- Clamps a journal sleeve to the frame of a slope mower; a lift crank swings on the sleeve.
- Stack, from the body's outer face inward: 3 mm plate and 8 mm rail, both with 12.5 mm holes, then the sleeve, 66 mm long with a 12.2 mm bore and 19.7 mm outside.
- At two of the four places a rubber track runs past outside, 15 mm from the plate, and gets in a spanner's way.
- The inner end can be reached from inside the body.
- The crank loads the sleeve with about 2.5 kN across the axis, 54 mm from the rail. The clamp must keep the sleeve from tipping.
- It must not shake loose, and has to come out for service.
- Each mower has four: 2,400 a year. Rain and mud reach the outer end.

All the tightening has to happen from inside. So the outer end is a plain flat head, 24 mm across and only 3 mm high, which leaves 12 mm to the track. A round head can't be gripped, so the inner end has a 5 mm hexagon socket: a key holds the pin while its lock nut is turned. The pin draws outward and its head doesn't pass the track, so at those two places the track has to come off before the pin does.

The stack is 77 mm. With a 2.5 mm washer and a 14.4 mm M12 lock nut it reaches 93.9 mm, so a 98 mm shank comes through the nut with room for the key.

The load tips the sleeve with 135 N m about the edge of its end face, some 9.4 mm from the axis. With about 14.4 kN of clamp it would just tip, so the nut is tightened to 20 kN: some 48 N m on top of the lock nut's own drag. That puts 237 MPa in an M12 thread, about 300 MPa with the twist of tightening, and 177 MPa of shear where the 3 mm head meets the shank. C45 carries both if it is quenched and tempered, with a yield point of 430 MPa.

The socket is 6 mm deep in a 9 mm drilling, so it weakens the thread only at the nut's far end. The pin is turned from quenched and tempered bar, its socket broached, and it is zinc plated.

The part in CadQuery (millimetres):

```python
"""Pivot pin."""

import math

import cadquery as cq

PIN_D = 12
PIN_L = 98
PIN_HEAD = (24, 3)
PIN_SOCKET, PIN_SOCKET_L, PIN_DRILLED = 5, 6, 9  # a hexagon key holds the pin while its nut is turned


def turned(profile):
    """A solid turned about z from (radius, z) corners."""
    return cq.Workplane("XZ").polyline(profile).close().revolve(360, (0, 0), (0, 1))


r, head, high = PIN_D / 2, PIN_HEAD[0] / 2, PIN_HEAD[1]
bore, floor = PIN_SOCKET / 2, PIN_DRILLED - PIN_L
pin = turned([(0, floor + 0.6 * bore), (bore, floor), (bore, -PIN_L), (r - 1.2, -PIN_L), (r, 1.2 - PIN_L), (r, 0), (head, 0), (head, high - 0.6),
              (head - 0.6, high), (0, high)])
socket = (
    cq.Workplane("XY", origin=(0, 0, -PIN_L))
    .polygon(6, 2 * (bore + 0.01) / math.cos(math.pi / 6))
    .extrude(PIN_SOCKET_L)
)

result = pin.cut(socket)
```
